Purpose: to end the inward stroke of a ball screw cylinder softly, and to give the drive a repeatable point for its zero.

- It rides on the ball nut's flange, 48 mm across with two flats 40 mm apart.
- Six button heads, 9.5 mm across and 2.75 mm high, stand on that face on a 38 mm circle. From the axis parallel to the flats they lie at 0, ±45, 180 and ±135°.
- A 16 mm screw spins through the middle. All this runs in a tube of 50 mm bore.
- The stop face is a flat steel ring, 49.6 mm outside and 19 mm inside. Parked, it is 10 mm from the flange, and 2 mm of that must stay free.
- Steady push is up to 4.07 kN; hits come at up to 250 mm/s and bring 3.9 J, with that push still behind them. The heads must never touch the stop.
- Some grease; up to 40 °C.
- 360 a year.

The parked gap of 10 mm less 2 mm free leaves 8 mm, so the bumper is cut by water jet from 8 mm sheet; a laser would char the edges and draw poisonous fumes from the NBR. No mould is needed. NBR stands the grease, and 90 Shore A is hard enough for the load.

The outline follows the flange, 48 mm with flats at 40 mm. Six notches 10.5 mm wide, open to the outside, clear the 9.5 mm heads and give the rubber room to bulge. The 19 mm bore stands 1.5 mm off the spinning screw. That is enough under steady push, where the rubber bulges about 1 mm, but not in a full-speed hit: 3.7 mm of squeeze leaves about 6820 mm³ between tube and screw for 6560 mm³ of rubber, so it then rubs on the screw until that stops. The test must show that this does not tear the bore.

About 820 mm² remains, so 4.07 kN presses it at 5 MPa. It stands 8 − 2.75 = 5.25 mm proud of the heads. I estimate 1.7 mm of squeeze under steady push and 3.7 mm from full speed, to be tested. Glue only keeps it in place, since the screw passes through it.

The part in FreeCAD (millimetres):

```python
"""Rear bumper. 90 Shore A, on the ball nut's flange and notched for its screws. Peak thrust squeezes it 1.7, and 3.7 from full speed."""

import FreeCAD as App
import Part
from FreeCAD import Vector

REAR_BUMPER_BORE, REAR_BUMPER_T, BUMPER_NOTCH = 19, 8, 10.5  # it stands 5.25 proud of the nut screws' heads
NUT_FLANGE_D = 48
NUT_FLATS = 40
NUT_CIRCLE = 38
NUT_ANGLES = (-45, 0, 45, 135, 180, 225)

bumper = Part.makeCylinder(NUT_FLANGE_D / 2, REAR_BUMPER_T)
flats = Part.makeBox(2 * NUT_FLANGE_D, NUT_FLATS, REAR_BUMPER_T, Vector(-NUT_FLANGE_D, -NUT_FLATS / 2, 0))
bumper = bumper.common(flats)
bumper = bumper.cut(Part.makeCylinder(REAR_BUMPER_BORE / 2, REAR_BUMPER_T))

# a round-ended notch about each screw, open to the rim
x, r = NUT_CIRCLE / 2, BUMPER_NOTCH / 2
end = Part.Arc(Vector(x, r, 0), Vector(x - r, 0, 0), Vector(x, -r, 0)).toShape()
sides = Part.makePolygon([Vector(x, -r, 0), Vector(NUT_FLANGE_D, -r, 0), Vector(NUT_FLANGE_D, r, 0), Vector(x, r, 0)])
notch = Part.Face(Part.Wire([end] + sides.Edges)).extrude(Vector(0, 0, REAR_BUMPER_T))
for a in NUT_ANGLES:
    bumper = bumper.cut(notch.rotated(Vector(0, 0, 0), Vector(0, 0, 1), a))

result = bumper.removeSplitter()
Part.show(result)
```
